Inside the chest of a human-shaped serving robot, a horizontal steel shoulder bar, 40 mm square, must hold the screen and both plastic torso shells. They hang on M4 spacers that meet from front and back at the corners of a 75 mm square. Taking that square's centre as zero, the bar's flat front face reaches from 14 mm below to 26 above; a post 40 mm wide goes down from its middle. The shells fit over 40 mm shoulder stubs with 42 mm holes, so their height must be adjustable by 1 mm up and down. Shells and screen weigh about 2 kg, and a guest may press a corner of the screen, which is 198 × 132 mm and centred on the square, with 50 N. It stays dry. 200 a year.

The four spacers lie above and below the bar, so something flat has to carry their pattern past its edges. A 3 mm plate of S235, laser cut and welded to the bar's front, is the least work; there are no bends.

The plate is 96 × 100 mm, which leaves at least 8 mm of metal beyond the holes. The spacers from front and back clamp it between them, so no nuts are needed.

The holes are upright slots, 4.5 mm wide with 2 mm between their end centres. That gives the 1 mm up and down which sets the shells evenly round the shoulder stubs.

The lower holes hang 23.5 mm below the bar. As the screen's corner lies outside the square, the nearest hole takes 50 × (0.25 + 99/150 + 66/150) = 68 N. Half the plate's width then bends by 1.6 N m: 1,590 / 72 = 22 MPa.

CAD program (CadQuery, mm):

```python
"""Chest plate."""

import cadquery as cq

CLEAR = {3: 3.4, 4: 4.5, 5: 5.5, 6: 6.6, 8: 9, 10: 11}  # clearance holes


def corners(x, y):
    return [(x, y), (-x, y), (-x, -y), (x, -y)]


VESA = corners(37.5, 37.5)  # VESA 75
SHEET = 3
CHEST_PLATE, CHEST_SLOT = (96, 100), 2

plate = (
    cq.Workplane("XY")
    .box(*CHEST_PLATE, SHEET, centered=(True, True, False))
    .edges("|Z")
    .fillet(8)
    .faces(">Z")
    .workplane(origin=(0, 0, SHEET))
    .pushPoints(VESA)
    .slot2D(CHEST_SLOT + CLEAR[4], CLEAR[4], 90)
    .cutThruAll()
)

result = plate
```
